A hand knob drives a pinion, and this part joins them. Distances are from the rack's middle plane; "near" is the knob's side.

- Two oil-soaked bronze bushes, 6 mm bore: 9.5 to 19.5 mm near, and 5.5 to 15.5 mm far.
- Pinion, 6 mm bore: from 9.5 mm near to 3.5 mm far, with a 2 mm cross hole at 6.5 mm near.
- Plastic knob: a blind hole 6.2 mm across from 22.5 to 31.5 mm near, with a flat 2.6 mm from the axis. A 2.5 mm cross hole at 27 mm runs square to that flat, parallel to the pinion's hole.

A strong user puts 3 N m on the knob. The slots between knob and housing let in some damp and dust. Twenty-five a year will do.

Torque through two cross holes is the test here. The larger hole leaves πD³/16 − dD²/6 = 27 mm³, so 3 N m gives about 110 MPa; the shallow flat takes a little more away. 42CrMo4 carries that easily at 6 mm, so the bushes can stay small.

The shaft is 47 mm long, from the bottom of the knob's hole to the end of the far bush. It is turned and ground to 5.97 mm, which leaves 0.03 mm for oil in the bushes, and blackened against damp.

A flat 2.5 mm from the axis and 9.5 mm long sets the knob the right way round for its pin. It takes no torque: with 0.1 mm between the two flats, the knob would have to turn almost 4° on the shaft before they met. The pin carries the whole 3 N m. At 20 mm long it presses on the plastic with about 19 MPa at its ends, which PA12 stands, as it yields at about 45 MPa. The flat runs 0.5 mm past the knob's mouth, so the knob seats fully. Flat and both holes are cut in one set-up, which keeps them in line. Both ends have 0.4 mm chamfers, as the shaft is pushed through bushes and pinion.

CAD program (build123d, mm):

```python
"""Knob shaft. Its knob end lies on z = 0, 31.5 mm near of the rack's middle plane; z runs to the far side, and the flat is on +x."""

from build123d import *

LEAD_IN = 0.4
FEED_W = 7
FEED_HUB_L = 6
KNOB_RIM = 3
KNOB_FACE = -34.5
SHAFT_D = 6
SHAFT_RUN_D = SHAFT_D - 0.03
SHAFT_Y = (KNOB_FACE + KNOB_RIM, 15.5)
SHAFT_FLAT, SHAFT_FLAT_L = 5.5, 9.5
HUB_PIN_D, KNOB_PIN_D = 2, 2.5
HUB_PIN_Y, KNOB_PIN_Y = -(FEED_W + FEED_HUB_L) / 2, -27
CUT = Mode.SUBTRACT
UP = (Align.CENTER, Align.CENTER, Align.MIN)


def block(x, y, z, mode=Mode.ADD):
    """A box between two values of x, y and z."""
    with Locations((min(x), min(y), min(z))):
        Box(max(x) - min(x), max(y) - min(y), max(z) - min(z), align=(Align.MIN,) * 3, mode=mode)


def barrel(d, start, end, mode=Mode.ADD):
    """A cylinder from one point to another."""
    way = Vector(end) - Vector(start)
    with Locations(Plane(start, z_dir=way)):
        Cylinder(d / 2, way.length, align=UP, mode=mode)


SHAFT_L = SHAFT_Y[1] - SHAFT_Y[0]
SHAFT_PINS = [(KNOB_PIN_D, KNOB_PIN_Y - SHAFT_Y[0]), (HUB_PIN_D, HUB_PIN_Y - SHAFT_Y[0])]

with BuildPart() as shaft:
    Cylinder(SHAFT_RUN_D / 2, SHAFT_L, align=UP)
    chamfer(shaft.edges().filter_by(GeomType.CIRCLE), LEAD_IN)
    block((SHAFT_FLAT - SHAFT_D / 2, SHAFT_D), (-SHAFT_D, SHAFT_D), (0, SHAFT_FLAT_L), CUT)
    for d, z in SHAFT_PINS:
        barrel(d, (-SHAFT_D, 0, z), (SHAFT_D, 0, z), CUT)

result = shaft.part
```
